A child screws this piece to the neck of a toy car and sticks two eyes on it. The centre of its front face is the datum.

Requirements:
1. The neck, a steel strip 10 mm wide and 0.5 mm thick, lies on the front face. Its two screws are at ±2.5 mm across and 10 mm below the centre. They are pointed thread-forming screws, 2.3 × 4 mm, driven from the front.
2. The eyes are 20 mm discs, centred 13.2 mm to each side. Each sticks on with a foam pad 11 mm wide and 10 mm high.
3. Other kits use this piece too. Give it spare holes in pairs 5 mm apart, and let a child make it narrower by hand.
4. The eyes weigh 1 g together; the real load is a thumb pressing them on.
5. Bright colour, no sharp edges, indoor use.
6. 100,000 a year.

Two eye pads side by side and a neck below them ask for a cross, so that is the shape: 37.5 × 25 mm with arms 10 mm wide. Each side arm reaches 18.75 mm, about where its pad ends, at 18.7 mm. The eyes overhang the arms.

It is moulded in ABS, which takes colour and thread-forming screws. At 2 mm thick, the 1.85 mm holes hold a 2.3 mm screw. Pairs 5 mm apart stand at both ends of the upright arm, so the head fits either way up, and three more pairs run along each side arm. A slot and two single holes lie in shallow seats in the middle.

V-grooves 0.3 mm deep in the back, 7.5 mm from the centre, mark where an arm snaps off. With 1.7 mm left, that takes about 45 × 10 × 1.7²/6 = 217 N mm, or 19 N at a side arm's end.

Front edges and the ends of the bosses on the back are rounded by 0.3 mm.

A 4 mm screw passes 0.5 mm of neck and 2 mm of head, so from an open hole its point would stand 1.5 mm out of the back, where a child's fingers reach. Each of the four holes at the ends of the upright arm therefore ends in a closed boss on the back, 4 mm across and 3 mm high, with the hole running 2 mm into it. That leaves 0.5 mm beyond the point and a 1 mm floor. The side arms' spare holes, and the slot and two single holes in the middle, go right through: a kit that drives a 4 mm screw there needs other parts that hold its head 2 mm off the front face, or a shorter screw.

The part in CadQuery (millimetres):

```python
"""Head. Back at z = 0, face up."""

import cadquery as cq

GRID = 5
DRAFT = 1
PILOT_D = 1.85
HEAD_W, HEAD_H, HEAD_ARM, HEAD_T = 37.5, 25, 10, 2
HEAD_CORNER_R, HEAD_BLEND_R, HEAD_EDGE_R = 1, 2, 0.3
HEAD_ARM_HOLES = (5, 10.5, 16)
HEAD_SLOT_L, HEAD_SLOT_W = 8, 2.2
HEAD_SEAT_W, HEAD_SEAT_DEPTH = 3.8, 0.7
HEAD_SCORE_AT, HEAD_SCORE_DEPTH = 7.5, 0.3
HEAD_BOSS_D, HEAD_BOSS_H, HEAD_BOSS_HOLE = 4, 3, 2     # the hole ends 0.5 beyond the screw's point
PAIR = (-GRID / 2, GRID / 2)


def head_scores():
    """V-grooves in the head's back, where an arm can be snapped off for other models."""
    scores = cq.Workplane("XY")
    for plane in ("XZ", "YZ"):
        scores = scores.add(
            cq.Workplane(plane)
            .pushPoints([(-HEAD_SCORE_AT, 0), (HEAD_SCORE_AT, 0)])
            .polygon(4, 2 * HEAD_SCORE_DEPTH)
            .extrude(HEAD_SCORE_AT - 1, both=True)
        )
    return scores.combine()


scores = head_scores()
cross = (
    cq.Sketch()
    .rect(HEAD_W, HEAD_ARM)
    .rect(HEAD_ARM, HEAD_H)
    .clean()
    .vertices("<X or >X or <Y or >Y")
    .fillet(HEAD_CORNER_R)
    .reset()
    .vertices(cq.selectors.BoxSelector((-HEAD_ARM, -HEAD_ARM, -1), (HEAD_ARM, HEAD_ARM, 1)))
    .fillet(HEAD_BLEND_R)
    .reset()
)
head = (
    cq.Workplane("XY")
    .placeSketch(cross)
    .extrude(HEAD_T, taper=DRAFT)
    .faces(">Z")
    .edges()
    .fillet(HEAD_EDGE_R)
)
head = (
    head.faces(">Z")
    .workplane(origin=(0, 0, HEAD_T))
    .slot2D(HEAD_SLOT_L, HEAD_SLOT_W)
    .pushPoints([(side * x, y) for side in (-1, 1) for x in HEAD_ARM_HOLES for y in PAIR])
    .circle(PILOT_D / 2)
    .cutThruAll()
)
# Closed bosses on the back cover the points of the neck's screws, whichever way up the head is
head = (
    head.faces("<Z")
    .workplane(origin=(0, 0, 0))
    .rarray(GRID, HEAD_H - GRID, 2, 2)
    .circle(HEAD_BOSS_D / 2)
    .extrude(HEAD_BOSS_H, taper=DRAFT)
    .faces("<Z")
    .edges()
    .fillet(HEAD_EDGE_R)
)
head = (
    head.faces(">Z")
    .workplane(origin=(0, 0, HEAD_T))
    .rarray(GRID, HEAD_H - GRID, 2, 2)
    .hole(PILOT_D, HEAD_T + HEAD_BOSS_HOLE)
    .faces(">Z")
    .workplane(origin=(0, 0, HEAD_T))
    .pushPoints([(0, -GRID), (0, GRID)])
    .cboreHole(PILOT_D, HEAD_SEAT_W, HEAD_SEAT_DEPTH)
    .faces(">Z")
    .workplane(origin=(0, 0, HEAD_T))
    .slot2D(HEAD_SLOT_L - HEAD_SLOT_W + HEAD_SEAT_W, HEAD_SEAT_W)
    .cutBlind(-HEAD_SEAT_DEPTH)
    .cut(scores)
)

result = head
```
